A steel lid closes the service opening in a robot's aluminium elbow. Something has to keep welding smoke and dust out of the joint between them, and survive the lid being taken off for service.

Requirements, in mm from the centre of the opening (y left, z up):
- The opening is 112 x 120 with R12 corners, in a machined face.
- The lid is flat, 3 thick, and covers y -72 to 82 and z -80 to 76, with R16 corners.
- Four M5 screws hold it, at y -58 and 66, z -68 and 65. They are the only clamping, up to 133 apart.
- Fitters may touch it with greasy hands; the air is at 0 to 40 °C.
- Yearly need: 1,000.

With only four screws, up to 133 apart, a narrow strip inside them would let the lid's edges bend down and its middle lift. The gasket therefore covers the whole joint. It has the lid's outline, 154 x 156, and the opening's 112 x 120 cut out, which leaves a land 16 to 26 wide. The lid bears on both sides of every screw, so the screws don't tip its edges down. Whether it stays flat between them depends on how soft the gasket is.

The screws pass through 5.5 holes. These also hold the gasket in place while the lid is put on, so it needs no glue and comes off whole.

NBR stands grease. The sheet is 2 thick and is to be pressed to 1.7, enough to follow a machined face and a laser-cut lid. Solid NBR would miss this between the screws: such a squeeze takes at least 0.6 MPa, which would bow the 3 mm lid by about 1 mm over a span of 133, so midway the gasket would hardly be pressed and smoke could pass. The sheet is therefore closed-cell NBR sponge, which needs only about 0.03 MPa and bows the lid by 0.05, so midway 0.25 of the 0.3 squeeze is left. The screws are turned only until the sponge is 1.7 thick, and thread locker holds them there. A steel-rule die cuts outline, window and holes in one stroke, and at 1,000 a year such a die is soon paid for.

The part in build123d (millimetres):

```python
"""Lid gasket.

X points forward, Y left and Z up. The centre of the opening is at y -20, z 82, and the elbow's machined face at x -180.
"""

import math
from collections import namedtuple
from build123d import *

X = Vector(1, 0, 0)
Y = Vector(0, 1, 0)
ORIGIN = Vector(0, 0, 0)
DRAFT = 1.2
GASKET, SQUEEZED = 2, 1.7  # closed-cell NBR sponge sheet, free and fitted
Thread = namedtuple("Thread", "pitch drill clear head key counterbore")
METRIC = {3: Thread(0.5, 2.5, 3.4, 5.5, 2.5, 6), 4: Thread(0.7, 3.3, 4.5, 7, 3, 8), 5: Thread(0.8, 4.2, 5.5, 8.5, 4, 9.5), 6: Thread(1, 5, 6.6, 10, 5, 11),
          8: Thread(1.25, 6.8, 9, 13, 6, 14.5), 10: Thread(1.5, 8.5, 11, 16, 8, 17.5), 16: Thread(2, 14, 18, 24, 14, 34)}


def spot(axis, level, u=0, v=0):
    """A point at that level of the axis; u and v are the other two coordinates, in order."""
    return Vector(level, u, v) if axis.X else Vector(u, level, v) if axis.Y else Vector(u, v, level)


def spots(axis, level, places):
    return [spot(axis, level, u, v) for u, v in places]


def seat(axis, place=ORIGIN, turn=0):
    """The frame at place whose Z is the axis."""
    return Plane(place, x_dir=Y if axis.X else X, z_dir=axis).location * Rot(0, 0, turn)


def box(u0, u1, v0, v1, radius):
    return [(u0, v0, radius), (u1, v0, radius), (u1, v1, radius), (u0, v1, radius)]


def grid(us, vs):
    return [(u, v) for u in us for v in vs]


ELBOW_REAR = -180
REAR_OPENING = box(-76, 36, 22, 142, 12)
ELBOW_LID, ELBOW_LID_SCREWS = box(-92, 62, 2, 158, 16), grid((-78, 46), (14, 147))
LID_INNER = ELBOW_REAR - SQUEEZED
DOWN, UP = (Align.CENTER, Align.CENTER, Align.MAX), (Align.CENTER, Align.CENTER, Align.MIN)


def corners(points):
    """Start, middle and end of the arc at each corner of an outline."""
    flat, arcs = [Vector(u, v) for u, v, _ in points], []
    for k, (_, _, radius) in enumerate(points):
        back, on = (flat[k - 1] - flat[k]).normalized(), (flat[(k + 1) % len(flat)] - flat[k]).normalized()
        half = math.acos(back.dot(on)) / 2
        leg = radius / math.tan(half)
        arcs.append((flat[k] + back * leg, flat[k] + (back + on).normalized() * (radius / math.sin(half) - radius), flat[k] + on * leg))
    return arcs


def outline(axis, level, points):
    arcs = [[spot(axis, level, p.X, p.Y) for p in arc] for arc in corners(points)]
    with BuildLine() as rim:
        for before, arc in zip(arcs[-1:] + arcs, arcs):
            Line(before[2], arc[0])
            ThreePointArc(*arc)
    return Face(rim.wire())


def slab(axis, points, start, end, edge=0, lean=DRAFT):
    """An outline, or a circle (u, v, diameter), drawn from start to end with draft; its far edge is rounded."""
    way = spot(axis, end - start).normalized()
    face = outline(axis, start, points) if isinstance(points, list) else Face(Wire.make_circle(points[2] / 2, Plane(spot(axis, start, *points[:2]), z_dir=way)))
    with BuildPart() as body:
        extrude(face, amount=abs(end - start), dir=way)
        if lean:
            draft(body.faces().filter_by(lambda f: abs(f.normal_at().dot(way)) < 0.5), Plane(spot(axis, start), z_dir=way), lean)
        if edge:
            fillet(body.faces().sort_by(Axis(ORIGIN, way))[-1].edges(), edge)
    return body.part


def prism(axis, points, start, end, edge=0):
    return slab(axis, points, start, end, edge, 0)


def pegs(axis, places, d, length, mode=Mode.ADD):
    """Cylinders that stand on the places; a negative length goes into the face."""
    with Locations(*[seat(axis, place) for place in places]):
        Cylinder(d / 2, abs(length), align=UP if length > 0 else DOWN, mode=mode)


with BuildPart() as gasket:
    add(prism(X, ELBOW_LID, LID_INNER, LID_INNER + GASKET))
    add(prism(X, REAR_OPENING, LID_INNER, LID_INNER + GASKET), mode=Mode.SUBTRACT)
    pegs(X, spots(X, LID_INNER, ELBOW_LID_SCREWS), METRIC[5].clear, GASKET, Mode.SUBTRACT)

result = gasket.part
```
